Each reducer has seven of these wheels, so 1,750 are needed a year. They run between a sun and a fixed ring.

Requirements:
- Sun with 18 teeth and ring with 66 teeth, both module 0.6 and 20°. Wheel axis 12.6 mm from the sun's.
- Bearing: a sintered bronze bush, 8.02 mm outside and 8 mm long, on a 4 mm pin. The bush closes to its running size only in an 8 mm H7 seat.
- Load: 79 N at each of the two meshes, reversing on every tooth, so 159 N on the pin.
- Axial room: 8.5 mm between washer and carrier.
- Grease for life, frequent reversals.

Sun and ring leave one tooth number: (66 - 18) / 2 = 24, a pitch diameter of 14.4 mm. The width of 8 mm matches the bush and leaves 0.5 mm of axial play.

Every tooth is bent one way by the sun and the other way by the ring. The stress is low, 79 / (8 × 0.6 × 0.34) = 48 MPa, so surface wear decides the material: 16MnCr5, hobbed, then case-hardened to 58 HRC.

Hardening distorts the bore, and the bush's running play depends on it. The 8 mm bore is therefore ground afterwards. Between the bore and the tooth roots 2.45 mm of metal remain, enough to hold the pressed bush. A 0.3 mm chamfer at both ends leads it in.

The teeth are thinned for 0.04 mm of backlash, so that several planets can mesh at once without binding.

The model, in build123d:

```python
"""Planet gear."""

import math
from build123d import *

GEAR_M = 0.6
PLANET_TEETH = 24
GEAR_W = 8
GEAR_PLAY = 0.04
BUSH_SEAT = 8


def flank(module, teeth, backlash, addendum=1.0, dedendum=1.25, shift=0.0):
    """Five points from root to tip on the upper flank of a 20 degree involute tooth that stands on +x."""
    pitch, angle, points = module * teeth / 2, math.radians(20), []
    for k in range(5):
        r = pitch + module * (k * (addendum + dedendum) / 4 - dedendum + shift)
        roll = math.acos(min(1, pitch * math.cos(angle) / r))
        half = (module * (math.pi / 2 + 2 * shift * math.tan(angle)) - backlash) / (2 * pitch) + math.tan(angle) - angle - math.tan(roll) + roll
        points.append((r * math.cos(half), r * math.sin(half)))
    return points


def gear(teeth, points, root_r=0.0):
    """The sketch of a gear with that flank and a tooth on +x; root_r is the fillet that the hob leaves."""
    root, _, middle, _, tip = points
    with BuildSketch() as tooth:
        with BuildLine():
            ThreePointArc(root, middle, tip)
            Line((0, 0), root)
            mirror(about=Plane.XZ)
            Line(tip, (tip[0], -tip[1]))
        make_face()
    with BuildSketch() as wheel:
        Circle(math.hypot(*root))
        with PolarLocations(0, teeth):
            add(tooth.sketch)
        if root_r:
            fillet(wheel.vertices().filter_by(lambda v: math.hypot(v.X, v.Y) < math.hypot(*middle)), root_r)
    return wheel.sketch


teeth = PLANET_TEETH
bore = BUSH_SEAT

with BuildPart() as wheel:
    extrude(gear(teeth, flank(GEAR_M, teeth, GEAR_PLAY), 0.38 * GEAR_M), GEAR_W)
    Hole(bore / 2)
    chamfer(wheel.edges().filter_by(GeomType.CIRCLE).filter_by(lambda e: e.is_closed), 0.3)

result = wheel.part
```
